- This is the sliding base of a heat press's table. It also covers the front ends of the frame's tubes.
- Datum: x = 0 on the middle plane, y = 0 at the pressing axis (rear positive), z = 0 on the rails' tops.
- Rails: 16 mm wide at x = ±69, with 1 mm glide tape between rail and drawer.
- Frame tubes: outer faces at x = ±84, from z = -35 to -5, front ends at y = -82. A foot bar crosses below z = -35, from y = -49 to -9.
- Table uprights stand on top at x = ±69.5, y = -49 to 20, and bring down 2 kN together.
- Four M4 press-in studs point down to the runner mounts at x = ±26, y = -60 and 80.
- Pull handle: two M5 screws at x = ±45, z = -16, on the front.
- Travel: 120 mm forward; the column stands at y = 197.
- 3,000 a year.

Since the uprights stand over the rails, the sheet never has to span the pressing load. A folded lid of 3 mm S235 is enough: laser-cut, bent, welded and powder coated.

The top is 178 x 202 mm. Side skirts 15 mm deep pass the tubes with 2 mm to spare on each side. The front apron is 39 mm deep, so it reaches the tubes' lower faces and hides their ends, 3 mm in front of them. It also gives the handle's screws a flat face.

The apron's height is carried 35 mm round each side and stops 4 mm ahead of the foot bar. The front corners close up to the bend reliefs, which stay open as small gaps. Bends have a 3 mm inside radius. The stud holes are 4 mm for flush press-in studs, so the top stays clear.

CAD program (CadQuery, mm):

```python
"""Drawer. Here z = 0 is its top face, 4 mm above the rails' tops; x and y are as in the brief."""

import cadquery as cq

SHEET = 3
PLATE = 5
M4 = 4
M5 = 5
CLEAR = {M5: 5.5}
FOOT_H = 20
TUBE = 30
BASE_TOP = FOOT_H + PLATE + TUBE
TAPE_T = 1
RUNNER_Y = 10
MOUNT_YS = (RUNNER_Y - 70, RUNNER_Y + 70)
MOUNT_X = 26
DRAWER_X, DRAWER_FRONT, DRAWER_REAR, SKIRT, APRON, APRON_L = 89, -88, 114, 15, 39, 35
DRAWER_TOP = BASE_TOP + PLATE + TAPE_T + SHEET
HANDLE_PITCH = 90
HANDLE_Z = 44
SIDES = (-1, 1)


def channel(plane, half, height, t):
    """The section of a sheet bent to an arch: outside sizes, its top at 0."""
    return (
        plane.moveTo(-half, -height)
        .lineTo(-half, -2 * t)
        .tangentArcPoint((-half + 2 * t, 0), relative=False)
        .lineTo(half - 2 * t, 0)
        .tangentArcPoint((half, -2 * t), relative=False)
        .lineTo(half, -height)
        .lineTo(half - t, -height)
        .lineTo(half - t, -2 * t)
        .tangentArcPoint((half - 2 * t, -t), relative=False)
        .lineTo(-half + 2 * t, -t)
        .tangentArcPoint((-half + t, -2 * t), relative=False)
        .lineTo(-half + t, -height)
        .close()
    )


bend = 2 * SHEET
drawer = channel(cq.Workplane("XZ", origin=(0, DRAWER_REAR, 0)), DRAWER_X, SKIRT, SHEET).extrude(
    DRAWER_REAR - DRAWER_FRONT - bend
)

front = (
    cq.Workplane("YZ")
    .lineTo(DRAWER_FRONT + bend, 0)
    .tangentArcPoint((DRAWER_FRONT, -bend), relative=False)
    .lineTo(DRAWER_FRONT, -APRON)
    .lineTo(DRAWER_FRONT + SHEET, -APRON)
    .lineTo(DRAWER_FRONT + SHEET, -bend)
    .tangentArcPoint((DRAWER_FRONT + bend, -SHEET), relative=False)
    .lineTo(0, -SHEET)
    .close()
    .extrude(DRAWER_X - bend, both=True)
)

# the corners close up to the bend reliefs
corner = cq.Workplane("XY", origin=(0, DRAWER_FRONT, -APRON))
apron = corner.box(2 * (DRAWER_X - SHEET) - 1.2, SHEET, APRON - bend, centered=(True, False, False))
cheeks = corner.rarray(2 * DRAWER_X - SHEET, 1, 2, 1).box(
    SHEET, APRON_L, APRON - bend, centered=(True, False, False)
)

handle_holes = (
    cq.Workplane("XZ", origin=(0, DRAWER_FRONT, HANDLE_Z - DRAWER_TOP))
    .pushPoints([(s * HANDLE_PITCH / 2, 0) for s in SIDES])
    .circle(CLEAR[M5] / 2)
    .extrude(-SHEET)
)
# flush studs
stud_holes = (
    cq.Workplane("XY")
    .pushPoints([(s * MOUNT_X, y) for y in MOUNT_YS for s in SIDES])
    .circle(M4 / 2)
    .extrude(-SHEET)
)

result = drawer.union(front).union(apron).union(cheeks).cut(handle_holes).cut(stud_holes)
```
